- Holds the eight contacts through which a robot's wrist coupling feeds its gripper.
- Datum: wrist axis; heights above the contact board's upper face.
- Contacts: 1.1 mm pins, 3.9 high, at x = -15.5 and -25.5 with y = ±7, and x = -11.9 and -29.1 with y = ±5.5. Their tails are soldered in the board while this part keeps them upright.
- The coupling's face lies at 4.1.
- Board: 19.6 x 16.4, 1 thick, centred at (-20.5, 0), on a metal plate. Both have locating holes at (-20.5, ±5.8), 1.6 and 1.5 across; the plate's are 3 deep.
- Solder tails of a header stand 1.3 high round (-17, 0), within 1.6 mm each way in x and y.
- A 2.2 mm tapping screw comes up at (-25.5, -4.3) and ends at 4.0.
- The plate's wall stands at x = -10.5.
- 24 V, 1.5 A. 2,000 a year.

The part insulates, keeps eight pins in place and sits beside a soldering iron. Glass-filled PBT stands the heat and holds its size, and moulding gives all the holes at once.

It covers the board, 19.6 by 16.4 mm, and is 4.1 mm high, so its top lies 0.2 mm above the pins and shields them from knocks. The pins stand in 1.2 mm holes, countersunk at the board to leave room for solder.

Two pegs of 1.45 mm go through the board and 2 mm into the plate. They locate pins, board and block together, and the single screw only has to hold them down. It cuts into a 1.75 mm hole in a post of its own. The last 1.8 mm of the screw is its point, so 2.2 mm of full thread grips: one diameter, where two are usual in plastic. In use the screw carries little, as the coupling pushes the contacts toward the plate, but so short a thread strips easily when the screw is driven. The driver's torque must be set on trial parts, well below what strips them.

The middle is hollowed 2.3 mm deep, which clears the header's tails and avoids a thick lump of plastic. The sides lean by 0.7° for the mould.

CAD program (CadQuery, mm):

```python
"""Contact block. The contact board's upper face, from which the brief measures heights, lies at z = 114.5."""

from math import radians, tan
import cadquery as cq

z_top = 118.6


def four(x, y):
    return [(x, y), (-x, y), (-x, -y), (x, -y)]


z_seat = 113.5
block_x, block_w, block_l = 20.5, 16.4, 19.6
block_notch_w = 2.5
z_block_notch = 116.5
block_notch_depth = 0.8
contact_spots = [(x - block_x, y) for x, y in four(5, 7) + four(8.6, 5.5)]
contact_d = 1.1
contact_screw = (-25.5, -4.3)
contact_board_t = 1
peg_spots, peg_d, peg_play, peg_length = [(-block_x, 5.8), (-block_x, -5.8)], 1.5, 0.05, 3


def post(spots, root, end, d, draft=0.0):
    """Round posts or pockets from height root to height end, d across at their end and drafted toward their root."""
    places = cq.Workplane("XY", origin=(0, 0, root)).pushPoints(spots)
    if draft:
        high = abs(end - root)
        cone = cq.Solid.makeCone(
            d / 2 + high * tan(radians(draft)), d / 2, high, dir=cq.Vector(0, 0, end - root)
        )
        return places.eachpoint(lambda loc: cone.moved(loc))
    return places.circle(d / 2).extrude(end - root)


def rounded(w, l, r):
    return cq.Sketch().rect(w, l).vertices().fillet(r)


def block_notch(x, root, depth):
    """The notch in a block's front wall."""
    draft = 0.1
    return (
        cq.Workplane("XY", origin=(x, -block_w / 2, root))
        .placeSketch(
            rounded(block_notch_w, 2 * depth, 0.3),
            rounded(block_notch_w - 2 * draft, 2 * (depth - draft), 0.3).moved(
                cq.Location(cq.Vector(0, 0, z_block_notch - root))
            ),
        )
        .loft()
    )


foot = z_seat + contact_board_t
pocket = (
    cq.Workplane("XY", origin=(-block_x + 1, 0, foot))
    .placeSketch(rounded(12, 9.5, 1.5))
    .extrude(2.3, taper=2)
)
block = (
    cq.Workplane("XY", origin=(-block_x, 0, foot))
    .placeSketch(rounded(block_l, block_w, 1.6))
    .extrude(z_top - foot, taper=0.7)
    .cut(pocket)
    .cut(block_notch(-block_x, foot, block_notch_depth))
    .union(post([contact_screw], z_top - 1, foot, 4.4, 1))
)

# Two pegs locate board and block in the plate
block = block.union(post(peg_spots, foot, foot - peg_length + 0.3, peg_d - peg_play)).union(
    post(peg_spots, foot - peg_length + 0.3, foot - peg_length, peg_d - peg_play - 0.6, 45)
)

# The contacts go in from below, and the block holds them upright while their tails are soldered; the lead-ins leave room for solder
block = (
    block.cut(post(contact_spots, foot, z_top, contact_d + 0.1))
    .cut(post(contact_spots, foot, foot + 0.3, contact_d + 0.1, 45))
    .cut(post([contact_screw], foot, z_top, 1.75))
    .cut(post([contact_screw], z_top, z_top - 0.4, 2.2, 45))
    .cut(cq.Workplane("XY", origin=(-16.7, 4.7, z_top)).slot2D(2.6, 1).extrude(-0.5))
)

result = block
```
